On a tracked robot, flat side plates sit on the ends of hexagonal shafts and round spigots. One M6 screw in each shaft end must keep its plate from walking off, and this part goes under the screw's head.

- Hexagonal holes in the plates: 16.83 mm across flats, 19.4 mm across corners. The shaft's end lies flush or 0.2 mm below the plate's face.
- Round holes: 14 mm, with the spigot 0.5 mm below the face.
- The narrowest plate is 26 mm wide at its hole.
- Screw head: 10.5 mm diameter.
- Outward push on a plate: up to 1,000 N.
- Some of these joints are the widest points of the robot, so every millimetre of height counts.
- Mud and rain. 1,200 a year.

Two sizes bracket the diameter. The part must cover the hexagon's 19.4 mm corners, and must not overhang the 26 mm plate, where stones would catch it. A 25 mm disc does both, with 2.8 mm of overlap at the corners and 0.5 mm to spare at the plate's edges.

Outside the hexagon, 491 − 245 = 246 mm² bear on the plate: 4 MPa at 1,000 N. The disc also has to bridge the gap between screw head and plate where the shaft lies lower, so I take 7075, which is stiff enough at 2 mm and yields late. Two millimetres add only 4 to the robot's width.

The hole is 6.6 mm, for an M6 screw. A plain flat ring is quickest to cut by laser from sheet, and one size serves all twelve places.

The part in FreeCAD (millimetres):

```python
"""End washer."""

import FreeCAD as App
import Part
from FreeCAD import Vector

CLEAR = {3: 3.4, 4: 4.5, 5: 5.5, 6: 6.6, 8: 9}
END_WASHER_T = 2


def ring(bore, d, start, end):
    """A plain ring."""
    base = Vector(0, 0, start)
    return Part.makeCylinder(d / 2, end - start, base).cut(Part.makeCylinder(bore / 2, end - start, base))


washer = ring(CLEAR[6], 25, 0, END_WASHER_T)

result = washer
Part.show(result)
```
